Each side of a floor scrubber's steering column carries a marker lamp that faces forward. This housing holds the lamp and hides its wires. The left and right ones should be the same piece. Datum: the rear face of the lamp's flange, where it meets the column.

- Column: a plastic wall, 3 mm thick, flat to 34 mm behind the datum, where it turns away by 36° on a 25 mm radius, with 4.5 mm holes 13 and 31 mm behind the datum, and a 5 mm hole for the lead at 22 mm. M4 × 12 screws come from inside the column.
- Lamp: its flange is 66 mm high and stands out 66 mm, narrowing to 20 mm at the column, between corners that are rounded by 10 mm, so that 12 mm lie flat. A plug behind it, 3 mm inside that outline, is pushed in 7 mm and grips by ribs.
- Drivers' knees and passing racking brush against it.
- Spray water; 1,000 a year.

I make a cup that carries on the lamp's outline rearward, open at the front and shut behind. The plug sits 3 mm inside the flange, so a 3 mm wall grips it and ends flush. ABS takes the knocks, and injection moulding gives the plug an opening of constant size at 1,000 a year.

The cup is 45 mm long and leaves the mould along that length, with 1.5° of draft. Its rear edge is rounded by 7 mm, so that clothes and racking slide off. The column turns away 34 mm behind the datum: beside a cup of 74 mm the gap would widen to 23 mm at the rear, where clothes can catch. At 45 mm the column has drawn back only about 3 mm, and the inside, 42 mm deep, still clears the nuts, which end 35 mm deep. The outline is the same above and below its middle, so one piece fits both sides.

The two screw holes and the hole for the lead lie across the mould's opening and are drilled in a jig. They stand square to the drafted wall, whose first 34 mm lie flat on the column. Lock nuts go on from the open front, at most 31 mm deep, before the lamp is pushed in.

The model, in OpenSCAD:

```openscad
// Lamp pod.

$fn = 144;

COVER_WALL = 3;
POD_D = 66;
POD_L = 45;  // clears the nuts, and ends before the column has turned far away

THROUGH = COVER_WALL + 1;
POD_DRAFT = 1.5;
POD_SECTION = [  // x, y, radius
    [0, -10, 10], [23, -POD_D / 2, 20], [POD_D, -POD_D / 2, 32],
    [POD_D, POD_D / 2, 32], [23, POD_D / 2, 20], [0, 10, 10]
];
POD_PILOTS = [13, 31];
POD_LEAD = 22;
POD_ROUND = 7;

eps = 0.01;

function unit(v) = v / norm(v);
function xy(corner) = [corner[0], corner[1]];

// Points through convex, counterclockwise corners [x, y, radius], moved in all round by inset.
function outline(corners, inset = 0) = [
    for (k = [0 : len(corners) - 1])
        let (
            n = len(corners),
            point = xy(corners[k]),
            radius = corners[k][2],
            a = unit(point - xy(corners[(k + n - 1) % n])),
            b = unit(xy(corners[(k + 1) % n]) - point),
            turn = atan2(a[0] * b[1] - a[1] * b[0], a * b),
            centre = point + [-a[1] - b[1], a[0] + b[0]] * radius / (1 + a * b),
            start = atan2(a[1], a[0]) - 90,
            steps = ceil(turn * $fn / 360 - eps)
        )
        for (i = [0 : steps])
            let (angle = start + turn * i / steps)
            centre + (radius - inset) * [cos(angle), sin(angle)]
];

// A solid with straight flanks through levels [height, inset].
module tapered(corners, levels) {
    n = len(outline(corners));
    top = (len(levels) - 1) * n;
    polyhedron(
        points = [
            for (level = levels)
                for (p = outline(corners, level[1])) [p[0], p[1], level[0]]
        ],
        faces = concat(
            [[for (i = [0 : n - 1]) i]],
            [[for (i = [n - 1 : -1 : 0]) top + i]],
            [
                for (j = [0 : len(levels) - 2])
                    for (i = [0 : n - 1])
                        let (next = (i + 1) % n)
                        [j * n + i, (j + 1) * n + i, (j + 1) * n + next, j * n + next]
            ]
        ),
        convexity = 4
    );
}

// The drafted pod with its far end rounded, moved in all round by inset.
module pod_body(inset, bottom = 0) {
    radius = POD_ROUND - inset;
    arc_z = POD_L - inset - radius;
    arc_inset = inset + arc_z * tan(POD_DRAFT) + radius / cos(POD_DRAFT);
    steps = $fn / 4;
    tapered(POD_SECTION, concat(
        [[bottom, inset + bottom * tan(POD_DRAFT)]],
        [
            for (i = [0 : steps])
                let (angle = POD_DRAFT + (90 - POD_DRAFT) * i / steps)
                [arc_z + radius * sin(angle), arc_inset - radius * cos(angle)]
        ]
    ));
}

module pod_moulding() {
    difference() {
        pod_body(0);
        pod_body(COVER_WALL, -eps);
    }
}

// A hole square to the drafted flat side, at a height along it.
module drill(height, diameter, depth, above = 0) {
    rotate([0, POD_DRAFT, 0])
        translate([0, 0, height])
            rotate([0, -90, 0])
                translate([0, 0, -depth])
                    cylinder(d = diameter, h = depth + above);
}

difference() {
    pod_moulding();
    for (z = POD_PILOTS)
        drill(z, 4.5, THROUGH, 1);
    drill(POD_LEAD, 5, THROUGH, 1);
}
```
